A TV cabinet has a wall between its middle bay and left cupboard. It carries two shelves and helps hold up the top.

Depths are from the cabinet's front face, heights from the ground:
- Floor panel: top at 82, with a housing 18.2 wide and 6 deep.
- Front upright: rebate 18 wide, from depth 58 to 70, heights 82 to 674.
- Upper rails fill heights 674 to 712, at depths 0 to 70 and 394 to 456.
- The top lies at 712; the back panel at depth 456.
- Two shelves, 18 thick, tops at 292 and 502. Their ends reach 5.5 mm past the wall's bay face.

Other demands:
- 250 N from the television and 75 N from each shelf end.
- Humidity 30 to 65% through the year, with no splitting or opened joints.
- Routed inside corners have a 4 mm radius; the rails' corners are square.
- 100 a year.

The wall is 398 mm from front to back. Solid pine that wide would move about 4.4 mm a year between an upright and a back that stay put, so I choose 18 mm plywood, cut on the panel saw and routed.

It is 636 mm high overall. The bottom 6 mm drops into the floor's housing, which locates it without fittings. At 674 it steps in and a tongue 324 mm wide rises between the two rails to the underside of the top. That closes the cupboard and gives the top a bearing between front and rear.

The router can't leave a square corner at the steps, so it runs 1.5 mm into both tongue and shoulder there, and the rails seat fully.

On the bay side, two housings 18.2 mm high and 6 deep take the shelves. They leave 12 mm of plywood behind. Each shelf end bears along the whole depth, so 75 N is a trivial pressure and no brackets are needed.

The part in OpenSCAD (millimetres):

```openscad
/*
Partition left.

x = 0 is the middle of its thickness, with the bay toward +x. y = 0 is at depth 257,
with the back toward +y. z is the height from the ground.
*/

$fn = 96;
eps = 0.01;

HEIGHT = 750;
DEPTH = 460;
// wide face, narrow face and depth of the frame's stock
POST = 57;
RAIL = 38;
FRAME = 70;
FOOT = 25;
PLY = 18;
BACK_PLY = 4;
FIT = 0.2;
// the cutter runs into each corner, so that the square rails seat
RELIEF = 8;
RELIEF_IN = 2.5;
REBATE = 12;
HOUSING = 6;
TOP_THICK = 38;
CASE_TOP = HEIGHT - TOP_THICK;
REAR_RAIL = FRAME - 2 * BACK_PLY;
FLOOR_Z = FOOT + POST;
OPENING = CASE_TOP - RAIL - FLOOR_Z;
MID_Z = FLOOR_Z + OPENING / 2;
SHELF_Z = [for (n = [1, 2]) FLOOR_Z + n * (OPENING + RAIL) / 3];
PANEL_Y = FRAME - REBATE;
PANEL_DEPTH = DEPTH - BACK_PLY - PANEL_Y;

function row(count, pitch, middle = 0) =
    [for (n = [0 : count - 1]) middle + (n - (count - 1) / 2) * pitch];

side = -1;

between = PANEL_DEPTH - REBATE - REAR_RAIL; // it rises between the upper rails
upper = [(REBATE - REAR_RAIL) / 2, CASE_TOP - RAIL];

// drawn with y across and z up
module profile() {
    difference() {
        union() {
            translate([0, MID_Z - HOUSING / 2])
                square([PANEL_DEPTH, OPENING + HOUSING], center = true);
            translate(upper)
                square([between, 2 * RAIL], center = true);
        }
        translate(upper)
            for (y = row(2, between + 2 * RELIEF_IN))
                translate([y, RELIEF_IN])
                    circle(d = RELIEF);
    }
}

module wall() {
    rotate([90, 0, 90])
        linear_extrude(height = PLY, center = true)
            profile();
}

module housings() {
    for (z = SHELF_Z)
        translate([-side * PLY / 2, 0, z - PLY + (PLY + FIT) / 2])
            cube([2 * HOUSING, PANEL_DEPTH + 2 * eps, PLY + FIT], center = true);
}

difference() {
    wall();
    housings();
}
```
